While a pipe bender pulls copper tube round, this piece holds the tube's tail. It serves two tube sizes and swings aside to release them.

Datum: its pivot bolt's axis and the mid-plane of the frame's 10 mm tongue.
- 15 mm tube: centre 54.5 mm out, 20 mm up, square to the tongue.
- 22 mm tube: centre 95.1 mm out, 24 mm down, leaning 8° outward to the rear.
- The tongue ends 20 mm out, in an opening 32 mm high whose edges should stop the swing at 20° each way.
- The bolt is 9.85 mm across behind the tongue and 6.45 mm in front. Its head stands 6.75 mm behind the tongue, with an 18 mm wave washer that works at 1.4 mm.
- A fixed part stands 13.3 mm in front of the mid-plane.
- Load: 4.15 kN outward, from the bolt towards the 22 mm tube, but turned 8° to the front, square to that tube.
- Damp sites; 5,000 yearly.

Two hooks on one loaded shank suit a drop forging with the hooks' profile in the parting plane. I use C45, quenched and tempered, because I estimate up to 290 MPa in it, still to be tested.

- A 10.3 mm slot forks the shank over the tongue. It is 32 mm deep and clears the tongue's end at 20 mm.
- The shank is 17 mm thick, so it meets the opening's edges at about 20°. It is 23 mm wide, which stays clear of the part in front.
- Each hook wraps 55° past the tube's outermost point. The load lines lie only 20° and 14° past it, so the pull draws the hook on.
- The seats are cut straight along each tube, 0.2 mm over its radius, because forging draft would leave a ridge there.
- An 8 mm rib backs both hooks.
- Bores of 10 and 6.6 mm turn on the bolt. A spot face leaves the rear cheek 5.35 mm thick, which gives the washer its 1.4 mm.

The model, in CadQuery:

```python
"""Locator, from its bolt's axis and the fork's mid-plane: x outward, y up, z to the front."""

from math import acos, copysign, cos, degrees, radians, sin, sqrt, tan
import cadquery as cq

SMALL = dict(tube=15, root=44, level=20, lean=0)
LARGE = dict(tube=22, root=76, level=-24, lean=8)
TONGUE_X = -30
TONGUE_T = 10
FORGE_DRAFT, FORGE_STOCK = 6, 1
LOCATOR_W = 23
LOCATOR_H = 17
FORK_L = 32
HOOK_T, HOOK_WRAP, HOOK_EASE, HOOK_PLAY, HOOK_STOCK, RIB_T = 7, 55, 1, 0.2, 1.5, 8
RIB = [(64, 0, 0), (101, -8, 0), (108, -24, 0), (105, -32, 0), (115, -30, 8), (115, 0, 36), (64, 29, 0)]  # x, y, radius
FLUTE_X, FLUTE_L, FLUTE_W, FLUTE_DEPTH = 57, 40, 7, 2
FORK_R, FORK_PLAY, FORK_SPOT, CHEEK_BORE, PILOT_BORE = 12.5, 0.3, 20, 10, 6.6
BOLT_Y = -3


def outline(*corners):
    """A polygon through corners (x, y, radius)."""
    points = [c[:2] for c in corners]
    shape = cq.Sketch().polygon(points + points[:1])
    for x, y, radius in corners:
        if radius:
            shape = shape.vertices(cq.selectors.NearestToPointSelector((x, y, 0))).fillet(radius).reset()
    return shape


def contour(start, *legs, inset=0, z=0):
    """A closed run of tangent legs that sets out along X: a length, or an arc's (radius, angle).
    It runs counterclockwise, and inset moves all of it inward."""
    x, y, way = start[0], start[1] + inset, 0
    shape = cq.Workplane(origin=(0, 0, z)).moveTo(x, y)
    for leg in legs:
        if isinstance(leg, tuple):
            radius, angle = leg
            r = copysign(radius, angle) - inset  # negative in a right turn
            cx, cy = x - r * sin(way), y + r * cos(way)
            mid, way = way + radians(angle) / 2, way + radians(angle)
            x, y = cx + r * sin(way), cy - r * cos(way)
            shape = shape.threePointArc((cx + r * sin(mid), cy - r * cos(mid)), (x, y))
        else:
            x, y = x + leg * cos(way), y + leg * sin(way)
            shape = shape.lineTo(x, y)
    return shape.close().val()


def hook_x(size):
    """How far out from the bolt a tube's centre crosses the locator.
    root, TONGUE_X and BOLT_Y are measured from the axis that the tube is bent round: root to the tube's inner side, TONGUE_X to the tongue's mid-plane, BOLT_Y to the bolt's axis."""
    lean = radians(size["lean"])
    return (size["root"] + size["tube"] / 2 - TONGUE_X * sin(lean)) / cos(lean) - BOLT_Y


def locator_forging():
    half, tip, root = LOCATOR_H / 2, (HOOK_T / 2, 180), 4
    near, far = [hook_x(size) + size["tube"] / 2 + HOOK_PLAY - HOOK_STOCK for size in (SMALL, LARGE)]
    near_r, far_r = [size["tube"] / 2 + HOOK_EASE for size in (SMALL, LARGE)]
    rise, drop = SMALL["level"] - half, -LARGE["level"] - half

    # the fork's eye, blended into the bar
    neck = sqrt((2 * FORK_R) ** 2 - (half + FORK_R) ** 2)
    blend = degrees(acos((half + FORK_R) / (2 * FORK_R)))
    eye = [(FORK_R, -blend), (FORK_R, 180 + 2 * blend), (FORK_R, -blend)]

    legs = [far - drop - neck, (drop, -90), (far_r, -HOOK_WRAP), tip, (far_r + HOOK_T, HOOK_WRAP),
            (drop + LOCATOR_H, 90), far - drop - LOCATOR_H - near - root, (root, -90), rise - root,
            (near_r + HOOK_T, HOOK_WRAP), tip, (near_r, -HOOK_WRAP), (rise, -90), near - rise - neck, *eye]
    sides = [contour((neck, -half), *legs, inset=z * tan(radians(FORGE_DRAFT)), z=z) for z in (0, LOCATOR_W / 2)]
    flute = (
        cq.Workplane(origin=(FLUTE_X, 0, LOCATOR_W / 2))
        .slot2D(FLUTE_L, FLUTE_W)
        .extrude(-FLUTE_DEPTH, taper=30)
    )
    forging = (
        cq.Workplane(obj=cq.Solid.makeLoft(sides, True))
        .faces(">Z").edges().fillet(1.5)
        .cut(flute)
        .mirror("XY", union=True)
    )

    rib = (  # backs both hooks
        cq.Workplane()
        .placeSketch(outline(*RIB))
        .extrude(RIB_T / 2, taper=FORGE_DRAFT)
        .faces(">Z").edges().fillet(2)
        .mirror("XY", union=True)
    )

    def in_seam(edge):
        """Whether an edge lies where the rib meets the bar and hooks."""
        middle = cq.Vertex.makeVertex(*edge.positionAt(0.5).toTuple())
        return all(body.val().distance(middle) < 0.01 for body in (forging, rib))

    return forging.union(rib).edges().filter(in_seam).fillet(3)


locator = locator_forging().cut(cq.Workplane().box(2 * FORK_L, 2 * LOCATOR_H, TONGUE_T + FORK_PLAY))
for size in (SMALL, LARGE):  # the hooks' seats are cut straight along the tube
    locator = locator.cut(
        cq.Workplane()
        .cylinder(2 * LOCATOR_W, size["tube"] / 2 + HOOK_PLAY)
        .rotate((0, 0, 0), (0, 1, 0), -size["lean"])
        .translate((hook_x(size), size["level"], 0))
    )
locator = (
    locator
    .faces("<Z").workplane(origin=(0, 0, 0))
    .cboreHole(CHEEK_BORE, FORK_SPOT, FORGE_STOCK, LOCATOR_W / 2)
    .faces("<Z").workplane(origin=(0, 0, 0))
    .hole(PILOT_BORE)
)

result = locator
```
